- What it does: takes the push of a fine screw on the end of a sliding table, and stops the table's forward travel.
- Datum: the table's end face (x = 0, inward positive) and the floor of a slot in its underside (z = 0, up positive).
- Slot: 10.8 wide, 0.5 deep, open at the end face, with an M2 thread at x 3.
- Screw: hard tip crowned to radius 8, on the centre line at z 1.5, pressing inward with 7 to 23 N; 200 N if someone shoves the table.
- Stop: a fixed 2.5 mm pin on the centre line, from z −2 downward. At mid travel its near side is at x 16; the table must stop 10 mm forward of that.
- Room: springs beside it begin 5.75 off the centre line. A fixed foot passes outside the end face at z −6. When the table is fully back, a wall stands 3.5 mm from the end face.
- 400 a year, clean room, no plating that can flake.

Contact stress rules the material. A crown of 8 mm radius presses with about 1,000 MPa at 23 N and 2,000 MPa at 200 N. Stainless steel 420 can be hardened for that and needs no plating. The block is milled soft, hardened, and ground where the tip bears.

One L-shaped piece does both jobs. A plate 2 mm thick and 9 mm high lies against the table's end, which backs it at the height of the screw. The foot reaches 6 mm under the table, so its inner face meets the pin after 10 mm of travel. It is 5 mm deep and overlaps the pin by 3 mm.

A width of 10.5 mm fits the slot and leaves 0.5 mm to each spring. The M2 head is sunk into the underside, 1 mm above the passing foot.

A 1.5 mm round relief in the inside corner clears the table's edge and keeps the corner from cracking in the quench.

The model, in OpenSCAD:

```openscad
// X anvil block.

$fn = 96;

// ISO 4762 M2 screw holes
M2_CLEAR = 2.4;
M2_BORE = 4.2;

EDGE = 0.3;
BLOCK_W = 10.5;
BLOCK_H = 5;
BLOCK_SEAT = 2.7;
ANVIL_T = 2;
ANVIL_H = 9;
ANVIL_RELIEF_D = 1.5;
ANVIL_RELIEF_AT = [EDGE, BLOCK_H + EDGE];

block_l = 6;
block_screws = [3];  // from the table's end

eps = 0.01;

// Opens at z = 0 and goes up.
module counterbored(sunk, depth) {
    translate([0, 0, -eps]) {
        cylinder(d = M2_CLEAR, h = depth + 2 * eps);
        cylinder(d = M2_BORE, h = sunk + eps);
    }
}

// Side view; x = 0 is the table's end, and z = 0 the block's underside, 5 below the floor of the table's slot, with z upwards.
module profile() {
    difference() {
        union() {
            // reaches under the table and meets the fixed stop pin
            square([block_l, BLOCK_H]);
            // takes the tip of the X screw
            translate([-ANVIL_T, 0])
                square([ANVIL_T, ANVIL_H]);
        }
        // the relief clears the table's edge and keeps the corner from cracking in the quench
        translate(ANVIL_RELIEF_AT)
            circle(d = ANVIL_RELIEF_D);
    }
}

difference() {
    rotate([90, 0, 0])
        linear_extrude(BLOCK_W, center = true)
            profile();
    for (x = block_screws)
        translate([x, 0, 0])
            counterbored(BLOCK_H - BLOCK_SEAT, BLOCK_H);
}
```
